A drone's folding arm needs a catch that snaps shut by itself when the arm is raised and opens by thumb. It turns on a 4 mm pin in an 8.2 mm wide slot of the outer hinge half and must catch a second 4 mm pin on the inner half, 11 mm inboard at the same height; the slot's floor is 7.5 mm below the pins, and the arm's sleeve behind it 8 mm below. A 5.5 mm coil spring pushes up with 11 N, 10.5 mm outboard of the pivot, where its upper end sits 6.5 mm above the pins. Flight loads bypass the catch, but in a hard landing the arm's weight pulls on it with up to 1.1 kN; 900 are needed a year, for use in dust and spray.

The pull of 1.1 kN runs from pin to pin, below the bar that joins hook and pivot. That bar is 8 mm wide and 5.5 mm deep, with its middle 4.75 mm above the pins, so bending and tension add up to about 150 MPa. 7075-T6 carries that with ample margin, and the whole side profile is milled in one piece.

The hook's inner face is slightly undercut, so a pull draws it down onto the pin instead of off it. Play of 0.15 mm lets it drop in. The nose is slanted outside, so it rides up on the pin as the arm closes.

With the arm open, the spring would swing the nose too low to ride up. A heel under the pivot therefore rests on the slot's floor, 0.1 mm below its closed position.

The tail reaches 24.5 mm beyond the pivot, which brings the thumb force down to about 5 N at first, once the arm's weight is held by hand. It opens 27° before it meets the sleeve.

The part in CadQuery (millimetres):

```python
"""Latch. The undercut hook drops over the inner half's pin; its slanted nose rides up on that pin as the arm closes. While the arm is open, its heel rests on the floor of the outer half's slot.
The origin lies midway between the two pins and 29 mm below them, on the arm's axis; x points outboard and z up."""

import cadquery as cq

FLANGE_T = 10
LUG_FLOOR = 21.5
LATCH_T, LATCH_X, LATCH_Z, LATCH_PIN, LATCH_TAIL, LATCH_UNDER, LATCH_TOP, LATCH_HEEL = 8, 5.5, 29, 4, 30, 32, 47, (0.5, 2.5)
SPRING_X = 16
SPRING_D = 5.5
SPRING_Z = (19, 35.5)
LATCH_BORE = LATCH_PIN + 0.03
SPRING_SEAT = SPRING_D + 0.5
HOOK_T, HOOK_PLAY, HEEL_PLAY = 5.5, 0.15, 0.1

pin = LATCH_PIN / 2
hook, throat, top, heel = -LATCH_X - pin - HOOK_PLAY, LATCH_Z + pin, LATCH_Z + pin + HOOK_T, LUG_FLOOR + HEEL_PLAY
# corners (x, z, radius)
side = [(hook - HOOK_T, top, 3), (hook - HOOK_T, throat, 1), (hook - 0.5, LATCH_Z - 2.5, 0.3), (hook + 0.17, LATCH_Z - 2.5, 0.3), (hook - 0.13, throat, 1.55), (LATCH_HEEL[0], throat, 1.6),
        (LATCH_HEEL[0], heel, 0.5), (LATCH_HEEL[1], heel, 1), (FLANGE_T, LATCH_Z - 3.5, 4), (FLANGE_T, LATCH_UNDER, 1.6), (LATCH_TAIL, LATCH_UNDER, 1), (LATCH_TAIL, LATCH_TOP, 2), (FLANGE_T, top, 8)]

latch = cq.Workplane("XZ").polyline([(x, z) for x, z, r in side]).close().extrude(LATCH_T / 2, both=True)
for x, z, r in side:
    latch = latch.edges("|Y").edges(cq.selectors.NearestToPointSelector((x, 0, z))).fillet(r)

pin_bore = cq.Workplane("XZ").center(LATCH_X, LATCH_Z).circle(LATCH_BORE / 2).extrude(LATCH_T, both=True)
spring_seat = (
    cq.Workplane("XY", origin=(SPRING_X, 0, LATCH_Z))
    .circle(SPRING_SEAT / 2)
    .extrude(SPRING_Z[1] - LATCH_Z)
)

result = latch.cut(pin_bore).cut(spring_seat)
```
